Each first-stage planet of our joint gearbox needs an axle fixed in a steel carrier plate 1.8 mm thick. There are three to a gearbox, 4,500 a year.

Take the plate's rear face as zero and measure rearward. A washer, 3 x 4.5 x 0.6 mm, lies against the plate. Next comes the planet's ball bearing, 3 mm bore and 2.5 mm wide, with an inner ring 4.8 mm across. The bearing must be kept from sliding off to the rear, with about 0.05 mm of end play. A fixed wall stands at 3.9 mm, and another plate turns 0.3 mm ahead of the carrier's front face. The hole in the carrier will be reamed to your size, in a lobe of 3.2 mm radius.

At stall the planet pulls sideways with 71 N at the middle of its bearing.

A headed pin holds the bearing without a clip, for which there is no room before the wall. The head is 4.6 mm across, so it touches the inner ring only. It is 0.4 mm thick and ends at 3.55 mm, 0.35 mm from the wall.

The 3 mm journal is 3.15 mm long. Washer and bearing take 3.1 mm of it and leave the 0.05 mm of play. It steps down to a stub of 2.52 mm, pressed by 0.02 mm into a 2.5 mm hole. The step stops on the plate, so the play does not depend on how hard the pin is pressed. The stub is 1.8 mm long and ends flush.

The load acts 1.9 mm from the plate, so the stub bends with 71 x 1.9 / 1.57 = 86 MPa. That is little for 100Cr6 hardened through. The pin is turned from bar, and journal and stub are ground in one profile to keep them in line.

CAD program (FreeCAD, mm):

```python
"""Input pin. Z runs forward from the rear face of the head; the carrier plate's rear face is at z = 3.55."""

import FreeCAD as App
import Part
from FreeCAD import Vector

FOOT_H = 3.5
RIM_H = 2.8  # the rear cap's edge
SLEEVE_H = 31.7
FRONT_H = 1.8
FLANGE_PROUD = 0.5
LEAD = 0.3
PRESS = 0.02
END_PLAY = 0.05  # in all for this pin's bearing; on each side of the bearings in a second-stage planet
OUT_BEARING = dict(bore=4, od=8, width=2, inner=5.3, outer=6.7, ball=1.2, balls=7, play=0.008)  # MR84
IN_BEARING = dict(bore=3, od=8, width=2.5, inner=4.8, outer=6.2, ball=1.2, balls=7, play=0.008)  # MR83
IN_WASHER_T = 0.6
OUT_WASHER_T = 0.7
IN_PIN_D, IN_PIN_STUB, IN_PIN_HEAD, IN_PIN_HEAD_H = IN_BEARING["bore"], 2.5, 4.6, 0.4
FLANGE_H = 7
PLATE_T = 1.8
STAGE_GAP = 0.3
Z_SEAM = FOOT_H + RIM_H
Z_FRONT = Z_SEAM + SLEEVE_H
Z_FACE = Z_FRONT + FRONT_H + FLANGE_PROUD
Z_FLANGE = Z_FACE - FLANGE_H
Z_OUT_BEARING = Z_FLANGE - OUT_WASHER_T - END_PLAY - 2 * OUT_BEARING["width"]
Z_CARRIER = Z_OUT_BEARING - END_PLAY - OUT_WASHER_T - PLATE_T
Z_IN_CARRIER = Z_CARRIER - STAGE_GAP - PLATE_T
Z_IN_BEARING = Z_IN_CARRIER - IN_WASHER_T - END_PLAY - IN_BEARING["width"]
Z_IN_PIN = Z_IN_BEARING - IN_PIN_HEAD_H
IN_PIN_SHOULDER = Z_IN_CARRIER - Z_IN_PIN


def rims(shape, *places):
    """The circular edges at each (diameter, height)."""
    circles = [e for e in shape.Edges if isinstance(e.Curve, Part.Circle)]
    return [e for e in circles for d, z in places
            if abs(2 * e.Curve.Radius - d) < 1e-4 and abs(e.Curve.Center.z - z) < 1e-4]


stub_d, length = IN_PIN_STUB + PRESS, IN_PIN_SHOULDER + PLATE_T
pin = Part.makeCylinder(IN_PIN_HEAD / 2, IN_PIN_HEAD_H)
pin = pin.fuse(Part.makeCylinder(IN_PIN_D / 2, IN_PIN_SHOULDER)).removeSplitter()
pin = pin.fuse(Part.makeCylinder(stub_d / 2, length)).removeSplitter()
pin = pin.makeChamfer(LEAD, rims(pin, (stub_d, length)))

result = pin
Part.show(result)
```
